- The upper part of a robot's uniform hat: light, smooth, and removable for service.
- Datum: the flat top of the hat's brim, and the hat's axis.
- Brim: a collar on it locates this part from inside, 82.3 mm in radius at the datum and 81.6 mm at 8 mm up.
- Two lugs rise inside at the back, 15° to each side of the middle. Screws of 2.9 mm enter them 24 mm up.
- A decorative band is bonded round the outside. It holds a camera that looks forward, 24 mm up, with a barrel 14.3 mm across. The band may end up 2 mm high or low.
- The robot's height limit leaves 270 mm above the datum.
- Load: handling only. 100 a year.

A plain round cap with handling loads only is the easiest thing to form from sheet. One plug and ABS sheet give a smooth outside for paint, at a tooling cost that 100 a year can carry.

The wall is 2.5 mm after forming, and the sheet must start thicker, as the cap has 2.8 times the area of its foot. Clamped in a window 260 mm square, the sheet stretches from 67,600 to about 106,600 mm², or 1.6 times, so it starts at 4 mm. It is blown into a bubble before the plug rises, to thin evenly. On this slope 0.18 mm more or less of wall moves the band by 2 mm, so the wall under the band is measured on the first pieces.

The side is a cone, 85 mm in radius at the foot and 77 mm at the top, 90 mm up. That slope of 5° lets the part off the plug, and it fits over the brim's tapering collar with 0.2 mm of clearance. The top edge has a 10 mm radius, so the sheet is not drawn thin over a sharp corner.

Three holes are drilled after forming. Two of 3.4 mm at the back take the screws, which press the wall on the brim's lugs. The camera's hole is 19 mm for a 14.3 mm barrel, so the band can sit 2 mm high or low without the camera touching the crown.

The part in build123d (millimetres):

```python
"""Hat crown. z counts from the floor under the robot: the datum, the brim's flat top, is at z = 1430 (HAT_SEAT). The front is -y."""

import math
from build123d import *

SHELL_WALL = 2.5
BOND = 0.15
CLEAR = {2.2: 2.6, 2.5: 2.9, 2.9: 3.4, 3: 3.4, 4: 4.5, 5: 5.5, 6: 6.6, 8: 9}
HEAD = (
    (1250, 42, 64, 64, 3), (1258, 47.5, 70, 68, 2.6), (1272, 58, 77, 74, 2.3), (1296, 76, 86, 85, 2.3),
    (1320, 90, 91, 95, 2.3), (1350, 97, 94, 101, 2.4), (1385, 98, 95, 102, 2.4), (1425, 94, 92, 95, 2.1))
HEAD_TOP = HEAD[-1][0]
HAT_SEAT = HEAD_TOP + 5
HAT_TOP = 1520
CROWN_R = (85, 77)
HAT_CAMERA_Z = 1454
HAT_SCREW_TURNS = (75, 105)
UNDER = (Align.CENTER, Align.CENTER, Align.MAX)
CUT = Mode.SUBTRACT


def outline(points):
    """A face through corners (x, y, radius)."""
    with BuildSketch() as sketch:
        with BuildLine():
            Polyline([p[:2] for p in points], close=True)
        make_face()
        for x, y, radius in points:
            if radius:
                fillet(sketch.vertices().sort_by_distance((x, y, 0))[0], radius)
    face = sketch.face()
    return face if face.normal_at().Z > 0 else -face


def within(frames, places):
    return [frame * place for frame in frames for place in places]


def lifted(places, height):
    return within(places, [Pos(0, 0, height)])


def drill(d, depth, places):
    with Locations(*places):
        Cylinder(d / 2, depth, align=UNDER, mode=CUT)


def pierce(holes):
    """Holes (diameter, places) through a shell, square to it."""
    for d, places in holes:
        drill(d, 14, lifted(places, 6))


def crown_radius(z):
    return CROWN_R[0] + (CROWN_R[1] - CROWN_R[0]) * (z - HAT_SEAT) / (HAT_TOP - HAT_SEAT)


def on_crown(turn, offset=0):
    lean = math.degrees(math.atan2(CROWN_R[0] - CROWN_R[1], HAT_TOP - HAT_SEAT))
    return Rot(0, 0, turn) * Pos(crown_radius(HAT_CAMERA_Z), 0, HAT_CAMERA_Z) * Rot(0, 90 - lean, 0) * Pos(0, 0, offset)


def crown_form(inset, run_on=0):
    with BuildPart() as form:
        low, top = HAT_SEAT - run_on, HAT_TOP - inset
        revolve(Plane.XZ * outline([(0, low, 0), (crown_radius(low) - inset, low, 0), (crown_radius(top) - inset, top, 10 - inset), (0, top, 0)]), Axis.Z)
    return form.part


def hat_holes(camera=19, screws=CLEAR[2.9]):
    """The camera sits in the band and the screws bear on the crown, so that the band may seat 2 mm high or low on its cone."""
    return [(camera, [on_crown(270)]), (screws, [on_crown(turn) for turn in HAT_SCREW_TURNS])]


with BuildPart() as crown:
    add(crown_form(0, -BOND))
    add(crown_form(SHELL_WALL, 1), mode=CUT)
    pierce(hat_holes())

result = crown.part
```
